A painting drone presses a foam dauber on a wall with up to 8 N, and this part carries the dauber on the pen's sliding head. The head ends in a flat nylon disc, 96 mm across, with four blind screw bosses on a 38 mm radius at 0, 90, 180 and 270 degrees, 9 mm deep, for 2.9 x 9.5 mm tapping screws with 5.5 mm heads; the dauber has a flat back 60 mm across and is glued on in the centre. It gets wet with water-based paint, is swapped together with the worn dauber, and 3 are needed a year with the aircraft.

The glued dauber wears out, so its carrier should come off without disturbing the sliding head. A flat plate with four screws does that. I rout it from phenolic laminate, which is light and stands up to wet paint.

The disc behind supports the plate, so 8 N needs no great thickness. At 1.5 mm, the 9.5 mm screws go 8 mm into their bosses and stop 1 mm short of the bottom.

The plate is 100 mm square, so it covers the whole disc with at least 2 mm to spare and keeps paint off its face. The screw heads start 35 mm from the centre and the dauber ends at 30 mm, which leaves 5 mm between glue and heads. The holes are 3.4 mm, loose on the 2.9 mm screws, so a new plate goes on without fitting.

CAD program (build123d, mm):

```python
"""Pen plate."""

import math
from build123d import *

M3_CLEAR = 3.4
THIN_T = 1.5
PEN_PLATE, PEN_SCREW_R = 100, 38
CUT = Mode.SUBTRACT


def polar(radius, angle):
    return radius * math.cos(math.radians(angle)), radius * math.sin(math.radians(angle))


PEN_SCREWS = [polar(PEN_SCREW_R, 90 * k) for k in range(4)]

with BuildPart() as plate:
    with BuildSketch():
        RectangleRounded(PEN_PLATE, PEN_PLATE, 2)
        with Locations(*PEN_SCREWS):
            Circle(M3_CLEAR / 2, mode=CUT)
    extrude(amount=THIN_T)

result = plate.part
```
